A motion platform's table is a welded regular hexagon, 2,000 mm across its corners. Six equal members form its edge; at 20 tables a year that makes 120.

What the member meets, with heights from the table's underside:

- At each end, the next member, at 120 degrees inside.
- On its inner side, joists 50 mm wide, from height 0 to 90.
- The deck plate lies on the joists. Its top is at 102 and its edge 814.5 mm from the table's centre. The payload must rest on the deck, never on the rim.
- Under the middle of every second member, a 204 mm wide bracket seat is welded on. Two legs push up there with 40 kN in all. Reckon that half goes into the member and half into the joists.

The same member should serve all six sides. The table is welded closed and then painted.

Closed section suits an edge that is loaded from below and twisted by whatever joins its side. I take S235 hollow section, 50 wide, 100 high and 6 mm thick, which only needs sawing.

With 20 kN in the middle of a 1,000 mm span, and its ends taken as free to turn, the moment is 5 kN m. On a section modulus of 36,300 mm³, with the vent hole in the lower wall already taken off, that gives 138 MPa, against 235 MPa yield.

The height leaves the rim 2 mm below the deck, so a flat payload can't touch it. The width leaves a gap of 1.5 mm to the deck's edge, as a root for the weld.

Both ends are mitred at 30 degrees. The beam is 1,000 mm long outside and 942 mm inside, and its two ends mirror each other, so one piece serves all six sides. A 6 mm hole in the middle of its underside lets hot air out while the corners are welded shut. The bracket seats cover three of the six holes, but the beams open into each other at their mitres, so the other three still vent the whole ring.

CAD program (FreeCAD, mm):

```python
"""Rim beam. The origin is in its middle: the table's underside is at z = -50, and +y points out of the table."""

import math
import FreeCAD as App
import Part
from FreeCAD import Vector

COS30 = math.cos(math.radians(30))
VENT_D = 6
TABLE_SIDE, RIM_H = 1000, 100
RIM_W = 50
RIM_WALL = 6
RIM_CORNER = 6
RIM_MITRE = 30
TABLE_R = TABLE_SIDE * COS30
RIM_L = (TABLE_R - RIM_W / 2) / COS30


def corners(a, b):
    return [(i * a, j * b) for i, j in ((1, 1), (-1, 1), (-1, -1), (1, -1))]


def centred_box(length, w, h):
    return Part.makeBox(length, w, h, Vector(-length / 2, -w / 2, -h / 2))


# Square tube with rounded outer corners
piece = centred_box(2 * RIM_L, RIM_W, RIM_H)
piece = piece.makeFillet(RIM_CORNER, [e for e in piece.Edges if e.Length > RIM_L])
piece = piece.cut(centred_box(3 * RIM_L, RIM_W - 2 * RIM_WALL, RIM_H - 2 * RIM_WALL))

# Mitred ends
run = RIM_W * math.tan(math.radians(RIM_MITRE))
points = [Vector(i * (RIM_L / 2 + j * run), j * RIM_W, -RIM_H) for i, j in corners(1, 1)]
outline = Part.Face(Part.makePolygon(points + points[:1]))
piece = piece.common(outline.extrude(Vector(0, 0, 2 * RIM_H)))

# Vent through the lower wall
vent = Part.makeCylinder(VENT_D / 2, RIM_WALL + 2, Vector(0, 0, -RIM_H / 2 - 1))
piece = piece.cut(vent)

result = piece.removeSplitter()
Part.show(result)
```
